Four motor leads enter a robot's forearm beam through a notch beside the torch hose. Something has to close the notch, so that the hose cannot rub on the leads or push out their rubber grommet.

Measured ahead from the beam's rear bolting face, and out from the hose's centre line:
- The notch is 31 wide and open toward the hose, and runs to 33 ahead.
- Beyond it, a flat seat lies 28 out and runs to 52 ahead. It is about 43 wide and may be tapped.
- The grommet fills the notch from 1 to 12 ahead and stands 0.2 proud of the seat, toward the hose. It must be kept pressed in.
- The hose's bore has a radius of 26 and ends 14 ahead; stand at most 0.2 inside. Farther on the hose needs 22.
- It comes off with a hand tool when leads are changed.
- Indoors. 600 a year.

Between the seat at 28 and the hose's bore at 26 there are 2 mm, so this is a flat 2 mm plate. Laser-cut S235 needs no tool and no bend. Tumbling takes off the burrs that the hose would find, and powder coating keeps rust away.

The plate runs from 0.5 to 49 ahead. Its front 16 mm rest on the solid seat, where two M4 button screws, 16 apart, hold it at 42 ahead, their low heads clear of the hose. The rest reaches back over the notch like a tongue and presses the grommet down by its 0.2. Steel is stiff enough for that over 33 mm; a plastic strip this thin would lift.

At 30.4 wide it has 0.3 of play on each side in the notch, which leaves room for the coating. The corners are rounded to 2 mm.

The part in CadQuery (millimetres):

```python
"""Lead cover. Closes the notch behind the hose, and holds the grommet in it.

x runs ahead, and is 345 at the beam's rear bolting face; z = 0 lies on the seat, and z = 2 faces the hose.
"""

import cadquery as cq

CLEAR = {2.5: 2.9, 3: 3.4, 4: 4.5, 5: 5.5, 6: 6.6, 8: 9, 16: 18}

TUBE_FRONT = 345
LEAD_NOTCH = (14, 42, 15.5, 5)
LEAD_COVER_T = 2
LEAD_COVER_END = 394
LEAD_COVER_BOLTS = ((387, -8), (387, 8))
LEAD_COVER_BOLT_SIZE = 4


half = LEAD_NOTCH[2] - 0.3
cover = (
    cq.Workplane("XY", origin=(TUBE_FRONT + 0.5, 0, 0))
    .box(LEAD_COVER_END - TUBE_FRONT - 0.5, 2 * half, LEAD_COVER_T, centered=(False, True, False))
    .edges("|Z")
    .fillet(2)
    .faces(">Z")
    .workplane(origin=(0, 0, 0))
    .pushPoints(LEAD_COVER_BOLTS)
    .hole(CLEAR[LEAD_COVER_BOLT_SIZE])
)

result = cover
```
